The head of a pneumatic welding press has an opening in its roof, 400 mm wide and 380 mm deep. The air cylinder is lowered in through it, and lifting slings reach the frame the same way. This part covers the opening the rest of the time and keeps dust and dropped tools out.

The roof is flat 3 mm steel, 458 mm wide between the head's side plates. It has six M5 threads: three along each side, 210 mm from the opening's middle, at 0 and ±170 mm in depth. The cylinder ends 12 mm below the roof's top face, so nothing may hang down that far.

There is no load but the part's own weight and a hand leaning on it. It is taken off only for lifting and for work on the cylinder. The press stands indoors, and we make 200 a year.

Only dust and dropped tools have to be kept out, so a plain flat cover is enough. It is laser cut from 1.2 mm DC01 and powder coated. With no folds, nothing reaches down toward the cylinder 12 mm below.

At 440 x 400 mm it laps the opening by 20 mm at the sides, where the screws are, and by 10 mm at front and back. It stays 9 mm inside the roof's edge on either side. The screws sit in the middle of the 20 mm lap, 10 mm from the opening and 10 mm from the cover's edge.

The six holes are 5.5 mm wide, which leaves the M5 screws 0.5 mm of play for the roof's threads. The corners are rounded to 5 mm, as the cover is handled bare. It weighs 440 x 400 x 1.2 mm³ of steel, or 1.7 kg, and one hand lifts it off.

The model, in OpenSCAD:

```openscad
// Hatch.

$fn = 96;

eps = 0.01;

clear_5 = 5.5;  // clearance hole for M5
cover_t = 1.2;
hatch = [400, 380];
corner_r = 5;
screw_pitch = 170;

function row(count, pitch, middle = 0) =
    [for (k = [0 : count - 1]) middle + (k - (count - 1) / 2) * pitch];

hatch_screws = [
    for (u = [-1, 1] * (hatch[0] / 2 + 10), v = row(3, screw_pitch)) [u, v]
];

module pad(size, start, end, r) {
    translate([0, 0, start])
        linear_extrude(end - start)
            offset(r)
                square([size[0] - 2 * r, size[1] - 2 * r], center = true);
}

module holes(d, start, end, at) {
    for (p = at)
        translate([p[0], p[1], start - eps])
            cylinder(d = d, h = end - start + 2 * eps);
}

difference() {
    pad([hatch[0] + 40, hatch[1] + 20], 0, cover_t, r = corner_r);
    holes(clear_5, 0, cover_t, hatch_screws);
}
```
